Seven main pivots on a demolition machine have a 40 mm pin locked by a slit cone. We need the piece that an M16 hexagon screw pulls down to drive that cone home: 210 a year.

The cone lies in the fork's 40 mm bore, round the end of the pin. The ring that it offers is 32.5 mm inside and 40 mm outside, and stands 0.7 mm proud of the fork when tight. The pin's end, with its M16 thread, is 2.2 mm below the cone's top. The screw is 35 mm long and its head is 24 mm across flats; the thread below is 32 mm deep.

The piece must press on the cone only, cover the bore against rubble and dust, and stand up to blows and scraping from the side. It is taken off at every pin change, often in the wet.

The cap is a disc, 72 mm across and 8 mm thick, with a 17.5 mm hole for the screw and a groove for an O-ring in its underside. The underside is otherwise flat, so its steel meets only the cone, which stands 0.7 mm above the fork. All of the screw's pull goes into the wedge, but for about 0.5 kN that squeezes the O-ring.

That pull passes from a head about 12 mm in radius to a ring 16 to 20 mm in radius. The span is short, and 8 mm of S355 bridges it, though not without dishing. A fully tightened M16 screw of class 8.8 pulls about 80 kN, on a lever of 8 mm from the middle of the head's seat to the middle of the ring. That bends the cap with 80,000 x 8 / 2π = 102,000 N mm per radian. The section from hole to rim, 5.5 mm thick at the groove and 8 mm elsewhere, gives way only at 325 / 4 x (8² x 22.05 + 5.5² x 5.2) = 127,000 N mm. So the cap carries the pull, but the edge of its hole yields and it takes a slight dish at the first tightening. With that thickness, 25 mm of the screw still reaches into the pin's thread.

The rim overhangs the bore by 16 mm all round and shields cone and pin from rubble. A plain underside would still let dust and water in through the 0.7 mm gap under it, so an O-ring 50 x 4 of NBR closes that gap. Its groove is 2.5 mm deep and 5.2 mm wide, which leaves it 3.2 mm above the fork and squeezes it by 0.8 mm, a fifth of its thickness. It touches the fork up to a gap of 1.5 mm, far more than the cap's dish adds. The groove's inner wall is 51 mm across and stretches the O-ring a little, so that it stays in the cap at a pin change; the fork's face is wiped clean before the cap goes back. Its outer edge has a 1.5 mm chamfer, which takes off the sharp corner. The 6.5 mm below it stand upright, so concrete that scrapes along the fork strikes them. At 80 kN and a friction of 0.15 the cap stays put up to about 12 kN from the side; a harder blow shifts it by 0.75 mm at most from the middle, until its hole meets the screw.

It is turned from bar in one chucking and parted off, which suits 210 a year without any tooling. The underside faces outward for the groove, and the chamfer is cut behind the rim before parting. Zinc plating keeps it from rusting on; the O-ring goes in after it.

The model, in OpenSCAD:

```openscad
// Large cap.

$fn = 96;

eps = 0.01;

clear = 17.5;  // clearance hole for the M16 screw
d = 72;
t = 8;
chamfer = 1.5;

// radii and depth, for an O-ring 50 x 4 against the fork
groove_in = 25.5;
groove_out = 30.7;
groove_depth = 2.5;

module groove() {
    translate([0, 0, -eps])
        difference() {
            cylinder(r = groove_out, h = groove_depth + eps);
            translate([0, 0, -eps])
                cylinder(r = groove_in, h = groove_depth + 3 * eps);
        }
}

difference() {
    union() {
        cylinder(d = d, h = t - chamfer);
        translate([0, 0, t - chamfer])
            cylinder(r1 = d / 2, r2 = d / 2 - chamfer, h = chamfer);
    }
    translate([0, 0, -eps])
        cylinder(d = clear, h = t + 2 * eps);
    groove();
}
```
